- Holds a cover plate clear of a crawler track's frame. Four of them share one cover.
- Inner end: on the flat outer face of a 10 mm steel frame plate, permanently fixed. The plate's edge is 15 mm from the post's axis.
- Outer end: the cover's inner face, 39 mm from the frame plate. The cover is 3 mm thick and is held by an M8 × 16 screw, which crews undo from outside.
- The moving belt passes 42 mm from the axis. At one post, a round cap on the frame plate comes within 13 mm of it.
- Load: a quarter of a 12 kg cover, jolted at 5 g, so about 150 N across the outer end.
- Mud, water and stones.
- 480 a year.

The post has to bridge 39 mm and offer an M8 thread at its outer end. I turn it from 20 mm S355 bar, which welds directly to the frame plate and is painted with it.

At 20 mm diameter it leaves 5 mm to the plate's edge for the weld, 3 mm to the cap and 32 mm to the belt. The cap lies flat on the frame plate, so the weld is a fillet of 3 mm leg: a bigger one would hold the cap off its seat. The load bends its root with 150 × 39 = 5850 N mm. On a section modulus of 785 mm³ that is about 7 MPa, and in the weld's 2.1 mm throat about 9 MPa, so the thread and the weld set the diameter, not strength.

The thread is 16 mm deep. The screw passes 3 mm of cover and engages 13 mm, so it can't bottom. The hole is blind, which leaves the welded end solid and keeps water out of the joint. A 0.5 mm chamfer breaks the outer edge.

CAD program (build123d, mm):

```python
"""Standoff."""

import math
from functools import cache
from build123d import *

TRACK_Y = 685
TRACK_W = 250
BEAM_W = 160
PLATE_T = 10
COVER_Y = TRACK_Y + TRACK_W / 2 + 4
STANDOFF_L, STANDOFF_THREAD = COVER_Y - TRACK_Y - BEAM_W / 2 - PLATE_T, 16
METRIC = {3: (0.5, 5.5, 2, 2.4, 3.4), 4: (0.7, 7, 2.8, 3.2, 4.5), 5: (0.8, 8, 3.5, 4.7, 5.5), 6: (1, 10, 4, 5.2, 6.6), 8: (1.25, 13, 5.3, 6.8, 9),
          10: (1.5, 16, 6.4, 8.4, 11), 12: (1.75, 18, 7.5, 10.8, 13.5), 16: (2, 24, 10, 14.8, 17.5), 20: (2.5, 30, 12.5, 18, 22)}


def outline(*corners, cut=False):
    """A polygon; a third number rounds that corner, or with cut chamfers it."""
    with BuildSketch() as sketch:
        Polygon(*[c[:2] for c in corners], align=None)
        for x, y, size in (c for c in corners if len(c) == 3):
            (chamfer if cut else fillet)(sketch.vertices().sort_by_distance((x, y, 0))[0], size)
    return sketch.sketch


def turned(*corners):
    """Half section of a turned piece from (diameter, z, chamfer), ready to revolve about Z."""
    return Plane.XZ * outline(*[(c[0] / 2, *c[1:]) for c in corners], cut=True)


def drill_depth(d, thread):
    """Depth of the core hole under a blind thread."""
    return thread + math.ceil(3 * METRIC[d][0])


@cache
def tapped_hole(d, thread):
    """A blind tapped hole down from z = 0, with its core hole and the drill's point."""
    core, depth = round(d - METRIC[d][0] - 0.01, 1), drill_depth(d, thread)
    with BuildPart() as p:
        revolve(turned((0, 0), (d, 0), (d, -thread), (core, -thread), (core, -depth), (0, -depth - 0.18 * core)), Axis.Z)
    return p.part


with BuildPart() as p:
    revolve(turned((0, 0), (20, 0), (20, STANDOFF_L, 0.5), (0, STANDOFF_L)), Axis.Z)
    with Locations((0, 0, STANDOFF_L)):
        add(tapped_hole(8, STANDOFF_THREAD), mode=Mode.SUBTRACT)

result = p.part
```
